This is the round upper body of a cyclone that spins wood chips out of an air stream. Heights are from the centre of its lower edge, angles anticlockwise from above.

- Below: a flange ring for an 860 mm body, bore 854 mm.
- On top: a 3 mm roof plate, 860 mm across, which carries the fan.
- Inlet pipe: 330 mm outside, 1.5 mm wall, level, pointing to 90°. Its axis is 451 mm up and passes 255 mm from the centre, on the 180° side. It is welded on from outside.
- A strap from the fan comes down outside at 270°, with an M8 bolt 20 mm below the roof's top face.
- Two clips for the motor cable at 174°, 150 and 590 mm up.
- Up to 5 kPa suction inside; dry chips slide round the wall.
- At most 750 mm high; 200 a year.

Chips need a smooth round wall, and 200 a year suits rolled sheet. The barrel is one blank of 1.5 mm steel, about 2,697 x 651 mm, laser cut with its inlet opening, rolled, seam welded, fitted with three weld studs and powder coated.

The pipe's top is 616 mm up. A height of 651 mm leaves 35 mm of wall above it, so that its weld stays clear of the roof's.

Suction is the load on the wall. A plain cylinder of this size buckles at about 0.92 × 210,000 × (1.5/430)^2.5 / (651/430) = 0.09 MPa, or 90 kPa, against 5 kPa. The inlet opening takes some of that margin.

The inlet opening follows the pipe's 327 mm bore, so the pipe's edge stands on the barrel's outside. The sheet's own edge is square, and on the side farthest from the barrel's axis it stands up to 1.5 mm into the bore, facing the chips. It is ground flush with the bore once the pipe is welded on, before coating. Weld studs on the outside hold the clips and the strap: an M5 x 12 for each clip, and an M8 x 16 for the strap, 17 mm below the top edge. Screws through the wall spoil it for the chips. A 4.2 x 9.5 tapping screw passes through 1.6 mm of clip and 1.5 mm of sheet, and its point stands 6.4 mm inside, where shavings catch. A weld nut for the strap stands 6.5 mm inside, and the end of an M8 x 16 bolt in it, past 3 mm of strap and 1.5 mm of sheet, 11.5 mm. Both are above the inlet pipe's top, but shavings can catch there as well.

The studs' places are laser marked on the blank. They are welded on by capacitor discharge after rolling, and caps keep their threads free of powder. The clips' 5.5 mm holes fit over the M5 threads; the clips rest on the studs' weld collars, about 1 mm off the wall, under M5 flange nuts. The strap's designer is asked to open its hole downwards into a slot 10 mm wide, which clears the M8 stud's 9 mm collar, so that the strap can still come down over the stud. An M8 flange nut replaces the strap's bolt, tightened to 10 N m at most, as the stud is softer than a bolt and stands on thin sheet.

The model, in CadQuery:

```python
"""Barrel."""

import math

import cadquery as cq

SHELL_T = 1.5
STRIP_T = 3
PLATE_T = 4
WELD_STUD = {5: 12, 8: 16}  # length outside the wall
BARREL_D, BARREL_Z, ROOF_Z = 860, 2530, 3188
BARREL_H = ROOF_Z - STRIP_T - BARREL_Z - PLATE_T
INLET_D, INLET_X, INLET_Z, INLET_END = 330, -255, 2985, 608  # 13 inch duct
CLIP_ANGLE = 174
CLIP_HEIGHTS = (150, 590)
STRAP_STUD = 20  # below the roof's top face


def radial(z, angle=0, r=0):
    """A place on a round piece, with its z pointing outward."""
    x, y = math.cos(math.radians(angle)), math.sin(math.radians(angle))
    return cq.Workplane(cq.Plane(origin=(r * x, r * y, z), xDir=(0, 0, -1), normal=(x, y, 0)))


def skin(body, wall):
    """The curved face of a body as sheet with square edges: inside it, or outside if wall is negative."""
    face = max(body.faces("not %PLANE").vals(), key=lambda f: f.Area())
    return cq.Workplane(obj=face.thicken(-wall))


inlet = (
    cq.Workplane("XZ", origin=(INLET_X, 0, INLET_Z - BARREL_Z - PLATE_T))
    .circle(INLET_D / 2 - SHELL_T)
    .extrude(-INLET_END)
)

body = cq.Workplane("XY").circle(BARREL_D / 2).extrude(BARREL_H).cut(inlet)
result = skin(body, SHELL_T)

# Weld studs for clips and strap, rooted in the middle of the sheet, so that nothing stands inside
studs = [(5, at, CLIP_ANGLE) for at in CLIP_HEIGHTS] + [(8, BARREL_H + STRIP_T - STRAP_STUD, -90)]
for d, at, angle in studs:
    stud = radial(at, angle, (BARREL_D - SHELL_T) / 2).circle(d / 2).extrude(SHELL_T / 2 + WELD_STUD[d])
    result = result.union(stud)
```
